The wrist box of a robot arm holds two circuit boards and is opened for service at its rear end. This part keeps rain out under the lid.
- The lid is a flat 1.5 mm sheet of 127 × 87 mm with 2 mm corners, and stands 1 mm out all round the box.
- The rim it closes is uneven in width: 1.5 mm sheet edges on three sides, an 8 mm plate on the fourth, and 8 mm square posts in two corners.
- Four M3 screws: 57 mm to one side of the middle and 58.5 mm to the other (the plate's side), 37 mm up and down. Each has a metal stop ring, 6 mm across and 1 mm high, which sets the gap.
- The inside must stay open for hands and cables.
- The lid comes off many times. 40 a year.

A thin lid with only four screws can't press hard, so the seal has to be soft. I take closed-cell EPDM foam, which takes up no water, 1.5 mm thick. The stop rings hold the gap at 1 mm, so it is always squeezed by a third and springs back when the lid comes off.

The outside follows the lid's edge. From there the frame is 12 mm wide. That covers the 8 mm plate with 3 mm to spare and the corner posts with 1.5 mm, and the narrow sheet edges press into its outer part. A strip as narrow as those edges would be hard to place and would tear.

Holes of 6 mm fit round the stop rings, which also hold the frame in place while the lid is put on. It is laser-cut from sheet in one piece, so no joint is left to leak and no cutting die has to be paid for.

CAD program (build123d, mm):

```python
"""Wrist gasket."""

from build123d import *

GASKET_T = 1.5
SHIM_D = {3: 6, 5: 10, 6: 12, 10: 16, 16: 22}  # DIN 988
ROLL_Y = -20.5
WRIST_Y = 45
WRIST_FACE = 3
WRIST_PLATE = 11
BOX_Y = (-83, 42)
BOX_V = 42.5
SKIN_T = 1.5
BOX_IN = BOX_V - SKIN_T
CORNER_A, CORNER_X = 8, BOX_Y[0] + SKIN_T + 4 - ROLL_Y
CORNERS = [(CORNER_X, s * (BOX_IN - CORNER_A / 2)) for s in (-1, 1)]
CHEEK_EDGE = WRIST_Y - (WRIST_FACE + WRIST_PLATE) / 2
LOW = (Align.CENTER, Align.CENTER, Align.MIN)
CUT = Mode.SUBTRACT


def level(points, z):
    return [(x, y, z) for x, y in points]


def outline(*corners):
    """A sketch through corners (x, y), or (x, y, radius) where one is rounded."""
    area = sum(a[0] * b[1] - b[0] * a[1] for a, b in zip(corners, corners[1:] + corners[:1]))
    with BuildSketch() as s:
        Polygon(*[c[:2] for c in corners[::1 if area > 0 else -1]], align=None)
        for c in corners:
            if len(c) == 3 and c[2]:
                fillet(s.vertices().sort_by_distance((*c[:2], 0))[0], c[2])
    return s.sketch


def rectangle(x0, x1, y0, y1, r=0):
    return outline((x0, y0, r), (x1, y0, r), (x1, y1, r), (x0, y1, r))


def prism(sketch, z0, z1, mode=Mode.ADD, on=Plane.XY):
    extrude(on.offset(z0) * sketch, amount=z1 - z0, dir=on.z_dir, mode=mode)


def boss(d, z0, z1, at=((0, 0),), mode=Mode.ADD):
    with Locations(*level(at, z0)):
        Cylinder(d / 2, z1 - z0, align=LOW, mode=mode)


def bore(d, z0, z1, at=((0, 0),)):
    boss(d, z0, z1, at, CUT)


def plate(sketch, t, *holes):
    """A flat piece with round holes, each kind given as (diameter, places)."""
    with BuildPart() as p:
        prism(sketch, 0, t)
        for d, at in holes:
            bore(d, 0, t, at)
    return p.part


BOX_X = [y - ROLL_Y for y in BOX_Y]
LID_SCREWS = CORNERS + [(CHEEK_EDGE - ROLL_Y, y) for _, y in CORNERS]


def wrist_lid_outline():  # it stands 1 out all round, as a drip edge
    return rectangle(BOX_X[0] - 1, BOX_X[1] + 1, -BOX_V - 1, BOX_V + 1, 2)


side = wrist_lid_outline()
screws = LID_SCREWS

with BuildSketch() as window:
    add(side)
    offset(amount=-12)

result = plate(side - window.sketch, GASKET_T, (SHIM_D[3], screws))
```
